Bevel gears and toothed belts meet on short shafts in a robot's wrist. Design that shaft. All positions are measured from the gear's apex.

- 28 to 57 mm: bevel gear, 20 mm bore, keyway for a 6 × 6 mm key. A 1 mm shim follows.
- 58 to 70 mm: ball bearing 20 × 42 × 12.
- 139.5 to 146.5 mm: lip seal for a 25 mm shaft.
- 148 to 160 mm: second bearing, the same size.
- 160 to 187 mm: pulley, 20 mm bore, same key size.

Gear and pulley must be held axially and be removable from their own ends. Peak torque is 47 N m, speed up to 3,250 rpm, with grease on the gear side. Each wrist uses three; we need 300 a year.

The neighbours call for 20 mm at both ends and 25 mm in the middle, which makes a simple stepped shaft. Its two shoulders locate the bearings, and the 25 mm part doubles as the seal's track. I turn it from 28 mm 42CrMo4 bar, induction-harden the track against the lip, and grind track and journals. A grinding wheel can't make a sharp corner between journal and shoulder, and such a corner would raise the stress there. So each of these two corners has a fillet of 0.4 mm radius; it clears the bearing's own corner, which is rounded by at least 0.6 mm.

Each end has a keyway 16 mm long and 3.5 mm deep. At 47 N m the key carries 47 / 0.010 = 4.7 kN. Even a round of 16.5 mm, what remains across the keyway, would see only about 55 MPa of shear with the end screw's hole in it.

An M6 thread in each end takes a screw and washer that hold gear or pulley. The shaft runs from 28.5 to 186.5 mm, half a millimetre short of the hubs at both ends, so each washer clamps the hub and not the shaft.

CAD program (FreeCAD, mm):

```python
"""Cross shaft."""

import math
import FreeCAD as App
import Part
from FreeCAD import Vector

PITCH = {6: 1}
LEAD = 0.5
DRILL_POINT = 140
KEY_WIDTH, KEY_LENGTH, KEY_SUNK = 6, 16, 3.5
MITRE_FRONT = 28
PULLEY_WIDTH = 24
BEARING_BORE, BEARING_WIDTH = 20, 12
SEAL_BORE = 25
JOURNAL_FILLET = 0.4  # it clears the bearing's own corner, which is at least 0.6
CARTRIDGE_Y = (58, 160)
PULLEY_Y = 163

BETWEEN_BEARINGS = (CARTRIDGE_Y[0] + BEARING_WIDTH, CARTRIDGE_Y[1] - BEARING_WIDTH)
CROSS_END, CROSS_KEYS = PULLEY_Y + PULLEY_WIDTH, (MITRE_FRONT + 14, PULLEY_Y + 11)
CROSS_SHAFT = [
    (BEARING_BORE + 0.01, MITRE_FRONT + 0.5, BETWEEN_BEARINGS[0]),
    (SEAL_BORE, *BETWEEN_BEARINGS),
    (BEARING_BORE + 0.01, BETWEEN_BEARINGS[1], CROSS_END - 0.5),
]


def rod(d, z0, z1):
    """A round from z0 to z1."""
    return Part.makeCylinder(d / 2, z1 - z0, Vector(0, 0, z0))


def tapped(m, depth, z, way):
    """A tapped hole on the shaft's axis, from z into the shaft along way."""
    axis = Vector(0, 0, way)
    start = Vector(0, 0, z)
    r = (m - PITCH[m]) / 2
    drill_depth = depth + 2.5 * PITCH[m]
    thread = Part.makeCylinder(m / 2, depth, start, axis)
    drill = Part.makeCylinder(r, drill_depth, start, axis)
    point = Part.makeCone(r, 0, r / math.tan(math.radians(DRILL_POINT / 2)), start + axis * drill_depth, axis)
    return thread.multiFuse([drill, point])


def slotted(z):
    """A round-ended keyway centred at z, sunk from the bearing's bore."""
    x = BEARING_BORE / 2 - KEY_SUNK
    r = KEY_WIDTH / 2
    h = KEY_LENGTH / 2 - r
    a, b = Vector(x, -r, z - h), Vector(x, r, z - h)
    c, d = Vector(x, r, z + h), Vector(x, -r, z + h)
    wire = Part.Wire([
        Part.LineSegment(b, c).toShape(),
        Part.Arc(c, Vector(x, 0, z + h + r), d).toShape(),
        Part.LineSegment(d, a).toShape(),
        Part.Arc(a, Vector(x, 0, z - h - r), b).toShape(),
    ])
    return Part.Face(wire).extrude(Vector(KEY_SUNK, 0, 0))


def is_journal_corner(edge):
    return (edge.Curve.Radius < SEAL_BORE / 2 - 1
            and BETWEEN_BEARINGS[0] - 0.1 < edge.CenterOfMass.z < BETWEEN_BEARINGS[1] + 0.1)


def circles(shape):
    return [e for e in shape.Edges if isinstance(e.Curve, Part.Circle)]


def make_cross_shaft():
    steps = [rod(*step) for step in CROSS_SHAFT]
    shaft = steps[0].multiFuse(steps[1:]).removeSplitter()
    shaft = shaft.makeChamfer(LEAD, [e for e in circles(shaft) if not is_journal_corner(e)])
    shaft = shaft.makeFillet(JOURNAL_FILLET, [e for e in circles(shaft) if is_journal_corner(e)])

    # keyways
    for z in CROSS_KEYS:
        shaft = shaft.cut(slotted(z))

    # gear end
    shaft = shaft.cut(tapped(6, 12, MITRE_FRONT + 0.5, 1))
    # pulley end
    shaft = shaft.cut(tapped(6, 12, CROSS_END - 0.5, -1))
    return shaft


result = make_cross_shaft()
Part.show(result)
```
